- Each tray shelf of a delivery robot hangs between a front and a rear wall, with one of these at each wall. There are two such shelves, so 600 are needed a year.
- Datum: the line where the wall's face meets the shelf's underside, at mid-width; x along the wall.
- Shelf: 340 wide at the wall, with M4 threads at x ±115, 18 from the wall.
- Wall: M5 threads of the frame at x ±80 and M4 threads of the body cover at x ±122, all 18 below the datum. Frame and cover may each be off by 0.5.
- Load: 10 kg on the shelf, at worst all at one wall.
- In guests' sight; food spills and wet wiping. Glasses stand below, so keep it shallow.

This is an angle along the wall: one bend in 1.9 mm mild steel, laser cut and painted for the wet wiping.

It is 270 long, so that both rows of threads fall inside it and it still ends short of the shelf's sides. Both legs are 28, which puts the holes 18 from the corner with metal all round, and takes little height from the glasses.

If all 100 N sits at the tip of the upper leg, the bend sees 100 × 28 = 2.8 N m over 270 mm, or 17 MPa.

The wall's holes are oversize, 7 for M5 and 6 for M4. Shelf, frame and cover can thus be set before the screws are tightened, which takes up their 0.5 mm. Flanged heads must cover these holes. The holes for the shelf's M4 screws are 5.

Left as the laser cuts them, the edges and the legs' four free corners would be sharp, where hands wipe and reach for glasses, and paint stays thin on such edges. The corners are thus rounded to a radius of 3 mm, and all cut edges, also those of the holes, to 0.3 mm. The blank is brushed on both faces for this, before it is bent and painted.

CAD program (OpenSCAD, mm):

```openscad
// Shelf bracket.

$fn = 96;
eps = 0.01;

SHEET = 1.9;
WALL = 3;
CLEAR_4 = 4.5;
CLEAR_5 = 5.5;
ARCH_Y = 197;
SHELF_SCREWS = [[-115, -176], [115, -176]];
// shelf brackets
LEDGE_L = 270;
LEDGE_LEG = 28;
LEDGE_HOLE_Z = 18;
// for hands and paint; the edges are brushed before bending
LEDGE_CORNER = 3;
EDGE_ROUND = 0.3;
LEDGE_HOLES = [for (p = SHELF_SCREWS) [p[0], ARCH_Y - WALL + p[1]]];
SHELL_SCREW_X = 122;
TUBE_X = 80;
SIDES = [-1, 1];
BEND = 2 * SHEET; // outer radius


// A cut through the sheet, with its brushed edges.
module strip_section(width) {
    offset(r = EDGE_ROUND, $fn = 32)
        offset(delta = -EDGE_ROUND)
            square([width, SHEET]);
}

// Holes with rounded edges, through a leg that lies under z = 0.
module bores(points, diameter) {
    for (p = points)
        translate([p[0], p[1], -SHEET])
            rotate_extrude()
                difference() {
                    translate([0, -eps])
                        square([diameter / 2 + EDGE_ROUND, SHEET + 2 * eps]);
                    translate([diameter / 2, 0])
                        strip_section(SHEET);
                }
}

module leg_corner() {
    rotate_extrude()
        intersection() {
            translate([-LEDGE_CORNER, 0])
                strip_section(2 * LEDGE_CORNER);
            square([LEDGE_CORNER, SHEET]);
        }
}

// A flat leg, from the bend to its free corners.
module leg() {
    hull() {
        translate([-LEDGE_L / 2, BEND, -SHEET])
            rotate([90, 0, 0])
                linear_extrude(eps)
                    strip_section(LEDGE_L);
        for (s = SIDES)
            translate([s * (LEDGE_L / 2 - LEDGE_CORNER), LEDGE_LEG - LEDGE_CORNER, -SHEET])
                leg_corner();
    }
}

module bend() {
    translate([0, BEND, -BEND])
        rotate([90, 0, 90])
            rotate(90)
                rotate_extrude(angle = 90)
                    translate([BEND, -LEDGE_L / 2])
                        rotate(90)
                            strip_section(LEDGE_L);
}


union() {
    bend();

    // the leg under the shelf
    difference() {
        leg();
        bores(LEDGE_HOLES, CLEAR_4 + 0.5);
    }

    // the upright leg
    mirror([0, 1, 1])
        difference() {
            leg();
            // wide holes under flanged screws: the shelf and the shells are set before they are tightened
            bores([for (s = SIDES) [s * TUBE_X, LEDGE_HOLE_Z]], CLEAR_5 + 1.5);
            bores([for (s = SIDES) [s * SHELL_SCREW_X, LEDGE_HOLE_Z]], CLEAR_4 + 1.5);
        }
}
```
